A 5 V sensor board is screwed onto an earthed steel face under a motor's windings. This part keeps the board's copper off the steel. Radii are from the motor's axis, angles from the board's middle.

- Board: an arc from radius 39 to 50.5 mm, 46° wide, with copper on its underside.
- Two M2.5 screws pass up from the steel into the board at radius 43, ±17°.
- A socket hangs under the board at radius 43, 0°: 2.9 mm radially, 7 mm across, 4.25 mm deep. The steel has a notch there.
- The windings hang 4 mm above the steel. The board with its nuts takes 3.1 mm of that and must not touch them.
- The motor runs warm beside it.
- The board must slide out to the side, under the windings, with this part on it.
- 150 a year.

Above the steel there is 4 mm, and board and nuts use 3.1, so at most 0.9 mm is left. I take 0.5 mm of phenolic laminate: ample for 5 V, stiff enough to stay flat, and indifferent to the warm motor. The nuts then clear the windings by 0.4 mm.

The outline repeats the board's, so no copper can reach the steel at an edge. The part is bonded to the board and slides out with it.

Its window for the socket is 5.6 x 9.5 mm, which leaves over 1.2 mm round the plastic body for solder and for a board that is a little off. Toward the axis a strip of 1.2 mm remains, thin but backed by the board. The two screw holes are 2.9 mm.

It is milled from sheet, several in a stack; the window's 1 mm corners let a 2 mm cutter in. A laser would char the phenolic, and char conducts, just on the edges that part copper from steel. A punching tool would have only 150 pieces a year to pay for it.

The model, in CadQuery:

```python
"""Hall insulator. Keeps the Hall board's copper off the earthed foot; the socket hangs through its window"""

import math
import cadquery as cq

CLEAR = {2: 2.4, 2.5: 2.9, 3: 3.4, 4: 4.5}
INSULATOR_T = 0.5
HALL_IN = 39
HALL_OUT = 50.5
HALL_ARC = 46
HALL_SCREW_R = 43
HALL_SCREW_ANGLE = 17
HALL_SOCKET_R = 43
HALL_WINDOW = (5.6, 9.5)


def polar(r, angle):
    return r * math.cos(math.radians(angle)), r * math.sin(math.radians(angle))


HALL_BOARD_HOLES = [polar(HALL_SCREW_R, s * HALL_SCREW_ANGLE) for s in (-1, 1)]


def hall_outline():
    return (
        cq.Workplane("XY")
        .moveTo(*polar(HALL_IN, -HALL_ARC / 2))
        .lineTo(*polar(HALL_OUT, -HALL_ARC / 2))
        .threePointArc((HALL_OUT, 0), polar(HALL_OUT, HALL_ARC / 2))
        .lineTo(*polar(HALL_IN, HALL_ARC / 2))
        .threePointArc((HALL_IN, 0), polar(HALL_IN, -HALL_ARC / 2))
        .close()
    )


window = (
    cq.Workplane("XY")
    .center(HALL_SOCKET_R, 0)
    .rect(*HALL_WINDOW)
    .extrude(INSULATOR_T)
    .edges("|Z")
    .fillet(1)
)

insulator = (
    hall_outline()
    .extrude(INSULATOR_T)
    .cut(window)
    .faces(">Z")
    .workplane(origin=(0, 0, INSULATOR_T))
    .pushPoints(HALL_BOARD_HOLES)
    .hole(CLEAR[2.5])
)

result = insulator
```
